Left wall of a welded, sealed robot hull. Take x rearward from the hull's middle and z from the ground, in mm.

- Welded neighbours: a belly sheet whose outside runs (−385, 170), (−385, 110), (−345, 70), (385, 70), (385, 207), with 10 mm radii; decks resting on z = 170 ahead of x = −145, and on z = 207 behind.
- Wheel bearing housings at (±305, 137): 52 across, with a 92 flange outside, four M6 on 74 at 45°. The front one moves 3 each way and has a nut plate behind, 65 square.
- Middle axle at (−55, 97): 16 pilot, four M5 on 37 at 45°.
- Motor bracket inside, tapped M5 at 40 × 74 about (243, 137), moving 2 each way.
- Speaker at (4, 180): 37 across in a 38 opening, with a 56 flange outside, three M3 on 48.
- Rail straps: M5 at (±120, 198). They are 20 wide and lie flat on the wall, up past z = 207.

One wheel may carry 700 N, 51 mm outboard. We need 60 a year.

Everything here lies in one plane, so I make it a flat plate and leave all bending to the belly. Laser cutting gives outline, slots and all but the smallest holes in one go without tooling. 5052-H32 welds well to the belly.

The thickness comes from the threads. A wheel's 700 N at 51 mm is 36 N m. The rear housing's screws stand 52 mm apart in height, two above and two below, so each pulls with about 340 N. In 6 mm of plate an M6 thread is one diameter long, which is ample, and the rear housing needs no nuts. The middle axle's M5 screws stand only 26 mm apart in height, so under the same load each pulls with about 680 N; their threads are 1.2 diameters long, which is ample too.

The front housing has to slide, so its 52.4 mm opening and its four 6.6 mm holes become slots with 3 mm of travel each way. The bracket's holes are 5.5 mm slots with 2 mm each way. Middle axle, straps and speaker get threads, tapped in a jig after cutting; the speaker's 2.5 mm cores are too small for the laser in 6 mm of plate, and are drilled there. The lower corners have the belly's 10 mm radius, so both edges meet along the weld.

The front housing's flange reaches z = 183, across the front deck's seam at z = 170, and its nut plate ends 0.5 mm under that deck. Ordinary beads would keep both from seating. So I ask the front deck's designer for a 3 mm chamfer on the deck's lower edge from x = −345 to −265, and there the seam is welded from outside only and dressed flush. The wall's own edge stays square: the housing's upper screw slots end 3.5 mm below it, and a chamfer on the wall would leave only 0.5 mm of that.

The rail straps and the speaker's flange, which reaches z = 208, lie across the rear deck's seam at z = 207. So I ask that deck's designer for the same chamfer for 15 mm either side of x = ±120 and x = 4, and the seam is dressed flush there too. The model below holds only the wall, whose upper edges are square to suit.

The part in CadQuery (millimetres):

```python
"""Left side. Here y is the height above the ground, and z runs outward from the plate's inner face."""

import math
import cadquery as cq


class Sizes:
    def __init__(self, **sizes):
        for name, size in sizes.items():
            setattr(self, name, size)


CLEAR = {5: 5.5, 6: 6.6}  # ISO 273, medium
AXLE_X = 305
TRACK = Sizes(belt=8, cleat_h=14)
TEETH = Sizes(h=5)  # the end tyres drive and brake the track by them
WHEEL = Sizes(d=230)
ROAD_WHEEL = Sizes(x=-55, d=140)
ROAD_AXLE = Sizes(pcd=37, pilot=16)
AXLE_Z = WHEEL.d / 2 + TRACK.belt + TRACK.cleat_h
ROAD_Z = AXLE_Z - (WHEEL.d - ROAD_WHEEL.d) / 2 + TEETH.h  # it rolls on the teeth
AXLE_HOUSING = Sizes(d=52, pcd=74, tension=3)
CHAIN = Sizes(pitch=9.525, links={-1: 28, 1: 44})  # ISO 606 06B-1
SPROCKET = Sizes(teeth=15)
MOTOR_MOUNT = Sizes(h=84, leg=10, screws=40, tension=2)
HULL = Sizes(half_l=385, side=6, belly=4, bend=6, bottom=70, nose=40, low=170, step=-145, top=207)
STRAP = Sizes(x=(-120, 120), low=198)
SPEAKER = Sizes(x=4, z=180, hole=38, pcd=48)


def circle_of(x, y, pcd, count, start=0):
    angles = [math.radians(start + 360 * k / count) for k in range(count)]
    return [(x + pcd / 2 * math.cos(a), y + pcd / 2 * math.sin(a)) for a in angles]


def chain_centres(side):
    return (CHAIN.links[side] - SPROCKET.teeth) / 2 * CHAIN.pitch


def mount_screws(x, y):
    dx, dy = MOTOR_MOUNT.screws / 2, (MOTOR_MOUNT.h - MOTOR_MOUNT.leg) / 2
    return [(x + i * dx, y + j * dy) for i in (-1, 1) for j in (-1, 1)]


BELLY_LINE = [(-HULL.half_l, HULL.low), (-HULL.half_l, HULL.bottom + HULL.nose), (HULL.nose - HULL.half_l, HULL.bottom), (HULL.half_l, HULL.bottom), (HULL.half_l, HULL.top)]
side = -1

t, housing = HULL.side, AXLE_HOUSING
plate = (
    cq.Workplane("XY")
    .polyline([*BELLY_LINE, (HULL.step, HULL.top), (HULL.step, HULL.low)])
    .close()
    .extrude(t)
    # its upper edges stay square: the chamfers for the flush seams are asked for on the decks
    .edges("|Z")
    .filter(lambda e: e.Center().y < HULL.low - 1)
    .fillet(HULL.bend + HULL.belly)
)

plate = (
    plate
    .pushPoints([(AXLE_X, AXLE_Z)]).circle((housing.d + 0.4) / 2).cutBlind(t)
    .pushPoints(circle_of(AXLE_X, AXLE_Z, housing.pcd, 4, 45)).circle(6 / 2).cutBlind(t)
    .pushPoints([(ROAD_WHEEL.x, ROAD_Z)]).circle((ROAD_AXLE.pilot + 0.4) / 2).cutBlind(t)
    .pushPoints(circle_of(ROAD_WHEEL.x, ROAD_Z, ROAD_AXLE.pcd, 4, 45)).circle(5 / 2).cutBlind(t)
)

# slots that tension the track and the chain
plate = (
    plate
    .pushPoints([(-AXLE_X, AXLE_Z)])
    .slot2D(2 * housing.tension + housing.d + 0.4, housing.d + 0.4)
    .cutBlind(t)
    .pushPoints(circle_of(-AXLE_X, AXLE_Z, housing.pcd, 4, 45))
    .slot2D(2 * housing.tension + CLEAR[6], CLEAR[6])
    .cutBlind(t)
    .pushPoints(mount_screws(AXLE_X - chain_centres(side), AXLE_Z))
    .slot2D(2 * MOTOR_MOUNT.tension + CLEAR[5], CLEAR[5])
    .cutBlind(t)
)

plate = (
    plate
    .pushPoints([(x, STRAP.low) for x in STRAP.x]).circle(5 / 2).cutBlind(t)
    .pushPoints([(SPEAKER.x, SPEAKER.z)]).circle(SPEAKER.hole / 2).cutBlind(t)
    .pushPoints(circle_of(SPEAKER.x, SPEAKER.z, SPEAKER.pcd, 3, 30)).circle(3 / 2).cutBlind(t)
)

result = plate
```
